Needed: the main spring of a prosthetic foot, from toe to ankle, 1,500 a year, for either foot and wet use. Datum: the leg's axis and the sole's lowest point.

- Above: an ankle block with a flat seat, sloping down to the rear at 35 degrees and crossing the axis 116.5 mm up. Its lip meets the spring's end 10 mm up the slope from there. An M10 bolt stands square to the seat, 29 mm from that end.
- Below: a 52 mm wide heel leaf, glued on from the toe, 184 mm ahead, to 126 mm ahead. Its top is lowest 122 mm ahead, 3 mm up, with radii of 270 mm ahead and 478 mm behind.
- A band 1.5 mm thick binds both from 144 to 108 mm ahead, within that width.
- Under load the heel leaf rises to 33 mm high, 54 mm behind.
- Forefoot load, 160 mm ahead on a 20 degree slope: 942 N walking, 2,065 N proof, 4,130 N ultimate.
- Rear limit: 75 mm behind.

Toe and ankle seat are joined by one strip that turns through a C, 18 mm inside radius and 28.5 mm outside. It ends 61 mm behind the axis and clears the raised heel leaf by about 5 mm.

The strip is carbon fibre and epoxy prepreg, laid on a mandrel, cured in a mould and routed. Walking alone asks about 270 MPa, so a moulding compound such as bakelite would break, and serves for shape samples only. Thickness follows the moment: 2.7 mm at the toe, 6 mm in the arch, 10.3 mm at the foot of the C and 11 mm in the arm. At proof load the arch sees 2,065 × 89 / 312 = 590 MPa, against 1,080 for the laminate. The ultimate load relies on the bending to shorten the lever, and must be tested.

Width drops from 52 to 42 mm at the ankle. Notches 2 mm deep hold the band, and the bolt gets a 10.5 mm hole.

The model, in build123d:

```python
"""Keel."""

import functools
import math
from build123d import *

BUILD_HEIGHT = 152
TOE_Y = -184
HEEL_Y = 68
KEEL_TOP = dict(y=-131, z=7.5, toe_r=250, arch_r=435)
KEEL_UNDER = dict(y=-122, z=3.2, toe_r=270, arch_r=478)  # the keel thickens with the moment, from 2.7 at the toe to 10.3 at the foot of the C
C_OUTER_R = 28.5
C_INNER_R = 18
KNEE_Z = 60  # the middle of the C
ARM_SLOPE = 35
ARM_T = 11
SEAT_Z = 116.5  # where the upper arm's top crosses the leg's axis
ARM_END = 10  # the arm ends so far ahead of that crossing
SEAM_Y, SEAM_W, SEAM_H = 12, 1, 0.3  # the mould leaves a fine line of resin across the arch
FOOT_W = 52
ANKLE_W = 42
SHOULDER_Y = -65  # the keel narrows from here to its waist
WAIST_Y = 45
WAIST_R = 150
TOE_W, TOE_R = 48, 23  # the width is drawn on to the tip
TOE_EDGE_R = 0.3  # the toe's upper edge, as sanding leaves it
ARM_CORNER_R = 12
NOTCH_DEPTH = 2
NOTCH_R = 3.5
WRAP_FRONT = -144
WRAP_REAR = -108
BOLT_FROM_END = 29
BOLT_HOLE = 10.5
SLOPE = math.radians(ARM_SLOPE)
SEAT = Plane(origin=(0, -ARM_END * math.cos(SLOPE), SEAT_Z + ARM_END * math.sin(SLOPE)), x_dir=(1, 0, 0), z_dir=(0, math.sin(SLOPE), math.cos(SLOPE)))
ON_BASE = (Align.CENTER, Align.CENTER, Align.MIN)


def on(face, y):
    """The point (y, z) of a spring's face."""
    r = face["toe_r"] if y < face["y"] else face["arch_r"]
    return y, face["z"] + r - math.sqrt(r**2 - (y - face["y"]) ** 2)


def rise(face, y):
    """That face's slope at y, in degrees."""
    return math.degrees(math.asin((y - face["y"]) / (face["toe_r"] if y < face["y"] else face["arch_r"])))


def on_arm(along, below=0):
    """The point (y, z) so far down the upper arm from its end, and so far under its top."""
    p = SEAT.from_local_coords((0, along, -below))
    return p.Y, p.Z


def corner(face, below):
    """The y at which a face of the lower arm, drawn on, meets a face of the upper arm."""
    y, z = on_arm(0, below)
    dy, dz = y - face["y"], z - face["z"] - face["arch_r"]
    b = dy * math.cos(SLOPE) - dz * math.sin(SLOPE)
    return on_arm(math.sqrt(b**2 - dy**2 - dz**2 + face["arch_r"] ** 2) - b, below)[0]


def face_arcs(face, front, rear):
    low = on(face, min(face["y"], rear))
    toe = RadiusArc(on(face, front), low, -face["toe_r"])
    return [toe, RadiusArc(low, on(face, rear), -face["arch_r"])] if rear > face["y"] else [toe]


def keel_profile(extra=0):
    """The keel from the side, drawn on by extra at both ends."""
    toe, outer, inner = TOE_Y - extra, corner(KEEL_UNDER, 0), corner(KEEL_TOP, ARM_T)
    with BuildSketch() as profile:
        with BuildLine():
            add(face_arcs(KEEL_UNDER, toe, outer))
            Polyline(on(KEEL_UNDER, outer), on_arm(-extra), on_arm(-extra, ARM_T), on(KEEL_TOP, inner))
            add(face_arcs(KEEL_TOP, toe, inner))
            Line(on(KEEL_TOP, toe), on(KEEL_UNDER, toe))
        make_face()
        fillet(profile.vertices().sort_by_distance(on(KEEL_TOP, inner))[0], C_INNER_R)
        fillet(profile.vertices().sort_by_distance(on(KEEL_UNDER, outer))[0], C_OUTER_R)
        with Locations(Pos(*on(KEEL_TOP, SEAM_Y)) * Rot(0, 0, rise(KEEL_TOP, SEAM_Y))):
            Polygon((-SEAM_W, -SEAM_H), (SEAM_W, -SEAM_H), (0, SEAM_H), align=None)
    return Plane.YZ * profile.sketch


def notches():
    """The two notches that hold the wrap flush with the edges and keep it from creeping."""
    with BuildSketch() as cut:
        with Locations((0, (WRAP_FRONT + WRAP_REAR) / 2)):
            with GridLocations(FOOT_W + 4 * NOTCH_R - 2 * NOTCH_DEPTH, 0, 2, 1):
                RectangleRounded(4 * NOTCH_R, WRAP_REAR - WRAP_FRONT, NOTCH_R)
    return cut.sketch


def keel_outline(notched=True):
    """The keel's lower arm from above."""
    shoulder = (FOOT_W / 2, SHOULDER_Y)
    with BuildSketch() as plan:
        with BuildLine():
            Polyline((0, TOE_Y), (TOE_W / 2, TOE_Y), (FOOT_W / 2, WRAP_FRONT), shoulder)
            TangentArc(shoulder, (ANKLE_W / 2, WAIST_Y), tangent=(0, 1))
            Polyline((ANKLE_W / 2, WAIST_Y), (ANKLE_W / 2, HEEL_Y), (0, HEEL_Y))
            mirror(about=Plane.YZ)
        make_face()
        fillet(plan.vertices().group_by(Axis.Y)[0].filter_by(lambda v: abs(v.X) > 1), TOE_R)
        fillet(plan.vertices().filter_by_position(Axis.Y, WAIST_Y - 1, WAIST_Y + 1), WAIST_R)
        if notched:
            add(notches(), mode=Mode.SUBTRACT)
    return plan.sketch


@functools.cache
def make_keel():
    with BuildPart() as trim:
        extrude(keel_outline(), amount=KNEE_Z, dir=(0, 0, 1))
        with Locations((0, 0, KNEE_Z)):
            Box(ANKLE_W, 2 * HEEL_Y, BUILD_HEIGHT - KNEE_Z, align=ON_BASE)
    with BuildPart() as keel:
        extrude(keel_profile(), amount=FOOT_W, both=True)
        add(trim.part, mode=Mode.INTERSECT)
        fillet(keel.edges().filter_by(Axis((0, 0, 0), SEAT.z_dir)), ARM_CORNER_R)
        with Locations(SEAT * Pos(0, BOLT_FROM_END)):
            Hole(BOLT_HOLE / 2, ARM_T + 1)
        toe = keel.faces().sort_by_distance((0, *on(KEEL_TOP, WRAP_FRONT)))[0]
        fillet(toe.edges().filter_by(lambda e: (e @ 0.5).Y < WRAP_FRONT), TOE_EDGE_R)
    return keel.part


result = make_keel()
```
